Please design the rear half of a small tilting camera's case; we build 30,000 a year. Origin on the tilt axis: x right as seen from the front, y up, z forward, mm.

The front half meets it at z0 with an outline of 23.4 × 17.6, corners 1.6. Two Ø5.2 collars on the tilt axis belong to the front half and stand out through both sides, half of each behind the joint. The sensor board, 20.4 × 14.6, has its back at z−0.4 and must be clamped against the front half. That has 1.1 pilot holes at (8.3,5.6) and (−8.3,−5.6), and the board has holes to match. A plug socket 2 deep sits on the board's back at (7.6,−2.6); its flat lead, 2.5 wide, leaves to the rear.

The camera turns from level to straight down, and 2° beyond each, with a wall 9.5 behind the axis, slotted 3.4 wide at x7.6 for the lead. It weighs about 5 g, so loads are small. Dry outdoor use.

With a wall 9.5 mm behind the axis and over 90° of tilt, a square back would strike it with its corners. The back is therefore part of a cylinder about the tilt axis, of 9.3 mm radius, which keeps 0.2 mm of clearance at every angle.

Loads are small, so ABS with a 1.2 mm wall is enough, moulded in two plates with 1° of draft on the sides. Each screw boss fills its corner of the case, level with the boss's end: a round one would leave a gap there about 0.15 mm wide and 2.5 mm deep, too thin for the steel of the core.

Two bosses run forward to z −0.7, and three pips on each press the sensor board against the front half, so the same two screws hold case and board. Their heads sit in deep wells, at z −2, inside the round back, which leaves 1.3 mm under each head. Bosses that ended at the board's back, z −0.4, would only touch it, for the joint closes at z0 at the same moment: a board of 0.8 mm that is 10% thin would lie 0.08 mm loose. The pips are 0.5 mm high and 0.5 mm wide, and so reach to z −0.2. The screws crush these by 0.2 mm, or by 0.12 to 0.28 mm if the board is 10% thin or thick, and the joint still closes.

Half-round notches of 2.65 mm radius take the collars with 0.05 mm to spare, and so locate the back up and down without pins; sideways the screws hold it within 0.1 mm. The flat lead leaves through a 2.8 × 4.4 mm slot behind its socket.

The part in FreeCAD (millimetres):

```python
"""Camera back."""

import math
import FreeCAD as App
import Part
from FreeCAD import Vector

RIB = 1.1  # ribs and inner walls at their free edge
DRAFT = 0.6  # ribs, bosses and cores
SCREW_CLEAR, SCREW_WELL = 1.6, 3.1
SEAT = 1.2  # least plastic under a screw's head; here there is 0.1 more
SPIGOT_H = 1.9
CAMERA_W = 23.4
CAMERA_H = 17.6
CAMERA_BACK = 9.3
CAMERA_WALL = 1.2
MODULE = (20.4, 14.6, 0.8)
CAMERA_SCREWS = [(8.3, 5.6), (-8.3, -5.6)]
TRUNNION_D = 4
FLEX_X, FLEX_W = 7.6, 3.4  # the lead's place, and the width of its slot in the wall behind; the slot here is 0.6 narrower


def slope(angle):
    return math.tan(math.radians(angle))


def outline(x0, x1, y0, y1, radius, z):
    """A closed wire at height z round a rectangle with rounded corners."""
    centres = [
        (x1 - radius, y0 + radius, -90),
        (x1 - radius, y1 - radius, 0),
        (x0 + radius, y1 - radius, 90),
        (x0 + radius, y0 + radius, 180),
    ]
    arcs = []
    for cx, cy, start in centres:
        angles = [math.radians(start + turn) for turn in (0, 45, 90)]
        arcs.append(Part.Arc(*[Vector(cx + radius * math.cos(a), cy + radius * math.sin(a), z) for a in angles]))
    edges = []
    for arc, following in zip(arcs, arcs[1:] + arcs[:1]):
        edges.append(arc.toShape())
        edges.append(Part.LineSegment(arc.EndPoint, following.StartPoint).toShape())
    return Part.Wire(edges)


def ruled(wires):
    """A straight loft whose flat sides are true planes."""
    faces = []
    for face in Part.makeLoft(wires, True, True).Faces:
        if not any(isinstance(edge.Curve, Part.Circle) for edge in face.Edges):
            points = [vertex.Point for vertex in face.OuterWire.OrderedVertexes]
            face = Part.Face(Part.makePolygon(points + points[:1]))
        faces.append(face)
    shell = Part.Shell(faces)
    shell.sewShape()
    return Part.Solid(shell)


def faceted(x0, x1, y0, y1, radius, levels, lean):
    """The solid whose plan at levels[0] is given and whose sides lean inward from level to level."""
    wires = []
    for z in levels:
        gap = abs(z - levels[0]) * slope(lean)
        wires.append(outline(x0 + gap, x1 - gap, y0 + gap, y1 - gap, max(radius - gap, 0.3), z))
    return ruled(wires)


def peg(at, root, tip, d):
    """A drafted pin of diameter d at its tip."""
    height = tip - root
    return Part.makeCone(d / 2 + height * slope(DRAFT), d / 2, height, Vector(at[0], at[1], root))


def well(at, mouth, seat):
    """The sunk room for a screw's head, and the clearance hole that leads on from its seat."""
    r, end = SCREW_WELL / 2, seat + SEAT + SPIGOT_H + 0.5
    base = Vector(at[0], at[1], mouth)
    room = Part.makeCone(r + (seat - mouth) * slope(DRAFT), r, seat - mouth, base)
    return room.fuse(Part.makeCylinder(SCREW_CLEAR / 2, end - mouth, base))


def camera_back_skin(inset):
    x, y = CAMERA_W / 2 - inset, CAMERA_H / 2 - inset
    skin = faceted(-x, x, -y, y, max(1.6 - inset, 0.3), (0, -CAMERA_BACK - 1), 1)
    barrel = Part.makeCylinder(CAMERA_BACK - inset, 2 * CAMERA_W, Vector(-CAMERA_W, 0, 0), Vector(1, 0, 0))
    return skin.common(barrel)


MODULE_SEAT = 0.4  # the sensor board's front face
BOSS_Z = MODULE_SEAT - MODULE[2] - 0.3  # the bosses end short of the sensor board, and their pips press it
PIP_D, PIP_H, PIP_R = 0.5, 0.5, 1.3  # three pips on each boss, which the screws crush; PIP_R: from the screw's axis
CAMERA_SCREW_Z = BOSS_Z - SEAT - 0.1


def camera_wells():
    return [well(at, -CAMERA_BACK - 1, CAMERA_SCREW_Z) for at in CAMERA_SCREWS]


def collar_notch():
    """The trunnions' collars lie in it, and locate the back."""
    return Part.makeCylinder(TRUNNION_D / 2 + 0.65, CAMERA_W + 2, Vector(-CAMERA_W / 2 - 1, 0, 0), Vector(1, 0, 0))


(x, y), r = CAMERA_SCREWS[0], SCREW_WELL / 2 + RIB
# the bosses fill two corners
boss = faceted(x - r, CAMERA_W, y - r, CAMERA_H, r, (BOSS_Z, -CAMERA_BACK), -DRAFT)
pips = []
for a in (0, 120, 240):
    at = (x + PIP_R * math.cos(math.radians(a)), y + PIP_R * math.sin(math.radians(a)))
    pips.append(peg(at, BOSS_Z - 0.1, BOSS_Z + PIP_H, PIP_D))
boss = boss.multiFuse(pips).common(camera_back_skin(CAMERA_WALL / 2))
bosses = [boss, boss.rotated(Vector(0, 0, 0), Vector(0, 0, 1), 180)]

case = camera_back_skin(0).cut(camera_back_skin(CAMERA_WALL))
for piece in bosses:
    case = case.fuse(piece)
case = case.removeSplitter()
for tool in [*camera_wells(), collar_notch()]:
    case = case.cut(tool)

w, h = FLEX_W - 0.6, 4.4
slot = outline(FLEX_X - w / 2, FLEX_X + w / 2, -3 - h / 2, -3 + h / 2, 1, -CAMERA_BACK - 1)
case = case.cut(Part.Face(slot).extrude(Vector(0, 0, 5)))

result = case.removeSplitter()
Part.show(result)
```
